- Forms the back, sides and front side edges of an indoor wall-mounted switchboard. 1,500 a year, 8 kg at most.
- Datum: x from the centre, y from the bottom edge, z from the back.
- Two ends, 516.5 wide, are welded in at y = 0 and 720. Their ledges reach 45 inward across the front.
- A door, 520 × 720, shuts at z = 130 over an opening 470 wide.
- Hinge leaves are welded to the front at x = −243 to −235, y = 80, 360 and 640.
- The latch keeper lies against a face at x = 235, from z = 120 forward, y = 306 to 414.
- M6 weld studs: chassis x = ±154, y = 50 and 644; earth x = 188, y = 335 and 532.
- M6 clinch studs: x = −188, y = 335 and 522, heads 1.5 behind the back.
- Four wall screws are driven from the front.
- Loads: 200 N pull on the keeper, 122 N push on a chassis stud.

One sheet of mild steel makes the back, both sides and the front edges. At 1,500 a year a press tool this large doesn't pay, so the sheet is turret punched and folded on a brake. It is powder coated after welding.

At 1.5 thick it weighs 849 × 720 × 1.5 mm³ × 7.85 g/cm³ = 7.2 kg. In 2 mm it would weigh 9.6, over the 8 allowed.

Each side turns in by 25, which gives the door and the hinge leaves a rim, and then back by 17. The keeper is welded to that return and overlaps its flat part by 7.

Four dimples hold the back 5 off the wall, so the clinch stud heads clear it by 3.5. Their 8 mm holes lie at x = ±220, 54 from the top and bottom edges. That is inside the door opening and 9 past the ledges, so a screwdriver goes straight in. Only the clinch studs need holes of their own; the weld studs sit on plain sheet.

The model, in build123d:

```python
"""Wrapper. Here y = 0 is at mid-height, 360 above the bottom edge."""

from build123d import *

T = 1.5
MID = T / 2
BOX_W, BOX_H, BOX_D = 520, 720, 130
CENTRE_Y = BOX_H / 2
RIM, JAMB_RETURN = 25, 17
JAMB_X = BOX_W / 2 - RIM
DIMPLE_D, DIMPLE_H, WALL_HOLE = 18, 5, 8
WALL_PITCH = (440, 612)
BOLT = 6
SIDE_X = 188
NEUTRAL_POSTS = (335, 522)
DOWN = (Align.CENTER, Align.CENTER, Align.MAX)


def mirrored(half):
    return [(-u, v) for u, v in reversed(half)] + half


WRAPPER_LINE = mirrored([(BOX_W / 2 - MID, MID), (BOX_W / 2 - MID, BOX_D - MID),
                         (JAMB_X + MID, BOX_D - MID), (JAMB_X + MID, BOX_D - JAMB_RETURN)])


def folded(line, width, t=T, plane=Plane.XZ):
    """A strip bent along its middle line."""
    with BuildPart() as strip:
        with BuildSketch(plane):
            with BuildLine():
                FilletPolyline(*line, radius=1.5 * t)
            trace(line_width=t)
        extrude(amount=width / 2, both=True)
    return strip.part


with BuildPart() as wrapper:
    add(folded(WRAPPER_LINE, BOX_H))
    with GridLocations(*WALL_PITCH, 2, 2):
        Cone(DIMPLE_D / 2, DIMPLE_D / 2 + DIMPLE_H, DIMPLE_H, align=DOWN)
        with Locations((0, 0, T)):
            Cone(DIMPLE_D / 2, DIMPLE_D / 2 + DIMPLE_H, DIMPLE_H, align=DOWN, mode=Mode.SUBTRACT)
        Hole(WALL_HOLE / 2)
    with Locations([(-SIDE_X, y - CENTRE_Y) for y in NEUTRAL_POSTS]):
        Hole(BOLT / 2)  # for clinch studs

result = wrapper.part
```
